A hardened steel roller, 8 mm outside, 6 mm bore and 8.4 mm wide, presses on a small drive chain to take up its slack, and needs a fixed journal to turn on. The journal stands on a 9 mm washer, which is the datum, over a slot in a plate; an M4 screw comes up through the slot, reaches 5.4 mm above the washer and clamps the journal where the chain is tight, with access for one tool from above to stop it turning. A guard's roof lies 10.2 mm above the washer, the chain loads the roller with up to about 350 N at some 370 rpm, relubrication is rare, and 20 are needed a year.

The journal is also the nut, so one turned part does two jobs. Phosphor bronze runs well against a hardened steel bore with little grease. The pressure is modest: 350 N over 5.95 x 8.4 mm is 7 MPa.

The running diameter is 5.95 mm, 0.05 mm under the roller's bore. It is 8.6 mm long, so the 8.4 mm roller keeps 0.2 mm of end play when the screw is tight. A flange 0.8 mm thick keeps the roller on. It is 8 mm across, no larger than the roller, so the chain cannot touch it. The total of 9.4 mm stays under the 10.2 mm roof.

The bore is tapped M4. A hexagon socket for a 4 mm key, 3 mm deep, is broached in the flanged end. The 6.4 mm of thread below it holds the screw's full 5.4 mm, and the key stops the sleeve turning while the screw is tightened.

CAD program (build123d, mm):

```python
"""Tensioner sleeve. The roller's bronze journal; a screw from the plate's inner side draws it down on a washer, while a key holds it by its socket."""

from build123d import *

ROLLER_D = 8
ROLLER_PLAY = 0.05
SLEEVE_D, SLEEVE_L, SLEEVE_FLANGE_T = 6, 9.4, 0.8
SLEEVE_KEY, SLEEVE_KEY_DEPTH = 4.05, 3  # for an ISO 2936 key of 4


def level(z):
    return Plane.XY.offset(z)


def turned(*profile):
    """A body of revolution about Z from (diameter, z)."""
    with BuildPart() as body:
        with BuildSketch(Plane.XZ):
            with BuildLine():
                Polyline(*[(d / 2, z) for d, z in profile], close=True)
            make_face()
        revolve(axis=Axis.Z)
    return body.part


SLEEVE_PROFILE = [(SLEEVE_D - ROLLER_PLAY - 0.2, 0), (SLEEVE_D - ROLLER_PLAY, 0.1), (SLEEVE_D - ROLLER_PLAY, SLEEVE_L - SLEEVE_FLANGE_T),
                  (ROLLER_D, SLEEVE_L - SLEEVE_FLANGE_T), (ROLLER_D, SLEEVE_L)]
body = turned((4, 0), *SLEEVE_PROFILE, (4, SLEEVE_L))
across = SLEEVE_KEY
top = SLEEVE_L
depth = SLEEVE_KEY_DEPTH

with BuildPart() as screw:
    add(body)
    with BuildSketch(level(top)):
        RegularPolygon(across / 2, 6, major_radius=False)
    extrude(amount=-depth, mode=Mode.SUBTRACT)

result = screw.part
```
